House a robot strut's radio board beside its metal tube. Datum: axis of the 31.75 mm tube; y sideways, z up to the mounting surface.

- The mounting surface, at z 21 mm, closes the housing. Its 2.5 mm holes for tapping screws are at x ±13, y 31. Stay within y 16 to 35.
- Board: 43 × 37 × 1.6 mm, upright, centred at z 2, with parts facing away from the tube up to 9 mm high. It has 2.5 mm holes 3 mm inside three corners, and a lamp at x −7.5, z 14.4.
- Two plug sockets, 10 × 4.6 mm, at x ±10 on the board's lower edge, open downward. The battery wires pass between them in a 9.4 × 8 × 3 mm rubber bush.
- A lid 45.4 mm wide and 1.2 mm thick closes the tube side.
- A flat 35 × 9 mm antenna must stay 12 mm from tube and mounting surface.
- Jolts of 1,800 m/s²; indoors; 30 a year.

The antenna rules out a metal box, and 30 a year rules out a mould, so this is a PA12 powder print.

It is a box of 48 × 18 × 39.5 mm with 2 mm walls and a 1.5 mm end wall, open toward the tube and toward its mounting surface. The board goes in from the tube side with its sockets fitted, because their notches in the end wall are open to that side. It screws to three posts, 9.9 mm long, which leave room for the parts except under the two mounting bosses. The antenna sticks to the inside of the outer face, about 16 mm from the tube and 14 mm from the mounting surface.

The lid slides into 1.5 mm grooves, and the mounting surface then shuts it in, so it needs no screws. Two bosses take the mounting screws, with pilots 7.5 mm deep. They leave only 5.9 mm over the board, so a part 9 mm high would hit them by 3.1 mm. Slimmer bosses wouldn't cure that, as the 2.2 mm screws themselves are only 7.3 mm over the board. So the board's designer is asked to keep parts over 5 mm high out of x ±9 to ±17 above z 11, which is 1 mm more than the bosses cover and a tenth of the board. A taller part there would keep the board off its posts. A 2 mm hole shows the lamp. The board has 0.5 mm of room at each edge for print tolerance.

The model, in OpenSCAD:

```openscad
// Holder, in the brief's axes. It is named as if it stood on the mounting surface: its floor is at z 21, and its roof is the end wall at z -18.5.

$fn = 96;
eps = 0.01;

SIDES = [1, -1];
TAPPING_PILOT = 1.7;
TAPPING_SHORT = 6.5;
FOOT = 21;  // the height of the mounting surface
HOLDER_L = 48;
HOLDER_TOP = -18.5;
HOLDER_BACK = 16.5;
HOLDER_FRONT = 34.5;
HOLDER_WALL = 2;
HOLDER_ROOF = 1.5;  // the mounting surface is its floor
HOLDER_SCREWS = [for (side = SIDES) [side * 13, 31]];
HOLDER_BOSS = [6, 5, 9];  // the board's parts under a boss, and 1 mm round it, are to be 5 mm high at most
PILOT_DEPTH = 7.5;
LID_T = 1.2;  // the lid slides into the holder's back, and the floor shuts it in
LID_LIP = 1;
LID_GROOVE = 1;
LID_PLAY = 0.3;
BASE_R = 1.5;
BOARD = [43, 37, 1.6];
BOARD_Y = 21;
BOARD_Z = 2;
BOARD_HOLES = [[-18.5, 15.5], [18.5, 15.5], [-18.5, -15.5]];
POST_D = 5.4;
LAMP = [-7.5, -12.4];  // the status lamp on the board
SIGHT_HOLE_D = 2;      // the hole that it is seen through
SOCKET_X = 10;
SOCKET = [10, 4.6, 8];
BUSH = [9.4, 8, 3];
ROOM_L = HOLDER_L - 2 * HOLDER_WALL;
ROOM_H = FOOT - HOLDER_TOP - HOLDER_ROOF;

inside = HOLDER_FRONT - HOLDER_WALL;
face = BOARD_Y + BOARD[2];

// A rectangle centred on x = 0, between two values of y
module strip(width, y0, y1) {
    translate([-width / 2, y0]) square([width, y1 - y0]);
}

// The board's frame: z points to the front, and y points to the roof
module on_board(height = 0) {
    translate([0, BOARD_Y + height, BOARD_Z]) rotate([-90, 0, 0]) children();
}

module plan() {
    hull() {
        strip(HOLDER_L, HOLDER_BACK, HOLDER_FRONT - BASE_R);
        for (side = SIDES)
            translate([side * (HOLDER_L / 2 - BASE_R), HOLDER_FRONT - BASE_R]) circle(BASE_R);
    }
}

// The room for the board, and the grooves for its lid
module room() {
    translate([0, 0, FOOT - ROOM_H]) linear_extrude(ROOM_H + eps) {
        strip(ROOM_L, HOLDER_BACK - eps, inside);
        strip(ROOM_L + 2 * LID_GROOVE, HOLDER_BACK + LID_LIP, HOLDER_BACK + LID_LIP + LID_T + LID_PLAY);
    }
}

// Notches in the roof for the two bus sockets and the lead bush, which run into one another
module notches() {
    translate([0, 0, HOLDER_TOP - eps]) linear_extrude(HOLDER_ROOF + 2 * eps) {
        strip(BUSH[0], HOLDER_BACK - eps, inside);
        strip(2 * SOCKET_X + SOCKET[0] + 0.6, HOLDER_BACK - eps, face + SOCKET[1] + 0.4);
    }
}

difference() {
    union() {
        difference() {
            translate([0, 0, HOLDER_TOP]) linear_extrude(ROOM_H + HOLDER_ROOF) plan();
            room();
        }
        on_board(BOARD[2]) for (p = BOARD_HOLES)
            translate(p) cylinder(d = POST_D, h = inside - face + eps);
        for (p = HOLDER_SCREWS)
            translate([p[0] - HOLDER_BOSS[0] / 2, p[1] - HOLDER_BOSS[1] / 2, FOOT - HOLDER_BOSS[2]])
                cube(HOLDER_BOSS);
    }
    on_board(BOARD[2]) for (p = BOARD_HOLES)
        translate([p[0], p[1], -eps]) cylinder(d = TAPPING_PILOT, h = TAPPING_SHORT + eps);
    on_board() translate(LAMP) cylinder(d = SIGHT_HOLE_D, h = HOLDER_FRONT);
    for (p = HOLDER_SCREWS)
        translate([p[0], p[1], FOOT - PILOT_DEPTH]) cylinder(d = TAPPING_PILOT, h = PILOT_DEPTH + eps);
    notches();
}
```
